A fibre plug's cable jaws are made for a 3 mm jacket. Installers also use 2 mm cord, so a filler piece is needed between cord and jaws.

- Jaws: two halves with four rings of teeth at 1.1 mm pitch, over 4 mm of length. Closed, the teeth stand on a 2.1 mm circle and the gullets on 2.7 mm.
- The cable leaves through a 3.2 mm hole, whose outer end lies 4.9 mm behind the first tooth.
- Cord: 2.0 mm outside, soft jacket, up to 29 N of pull.
- The filler is threaded on, or taken out, by hand on site.
- Indoors, -10 to 60 °C.
- One per plug, 300,000 a year; it should cost next to nothing.

The filler must pass the jaws' squeeze on to the cord, so it is soft: a plain TPE tube, 2.8 mm outside with a 2.0 mm bore, to fit the cord closely.

Closed, the teeth press (2.8 - 2.1) / 2 = 0.35 mm into a 0.4 mm wall. That pinches the tube firmly on to the jacket. The grip at 29 N still needs a pull test, since the cord could slip inside the tube.

At 5 mm long it covers all four teeth, and it passes the 3.2 mm exit hole with 0.2 mm a side.

A constant section needs no mould: it is extruded and cut to length, with square ends.

The model, in FreeCAD:

```python
"""Cord tube. Builds a 2 mm cord up to the jaws' size."""

import FreeCAD as App
import Part
from FreeCAD import Vector

CORD_D = 2
TUBE_D = 2.8
TUBE_L = 5

outer = TUBE_D
bore = CORD_D

origin = Vector(0, 0, 0)
axis = Vector(1, 0, 0)

tube = Part.makeCylinder(outer / 2, TUBE_L, origin, axis)
result = tube.cut(Part.makeCylinder(bore / 2, TUBE_L, origin, axis))

Part.show(result)
```
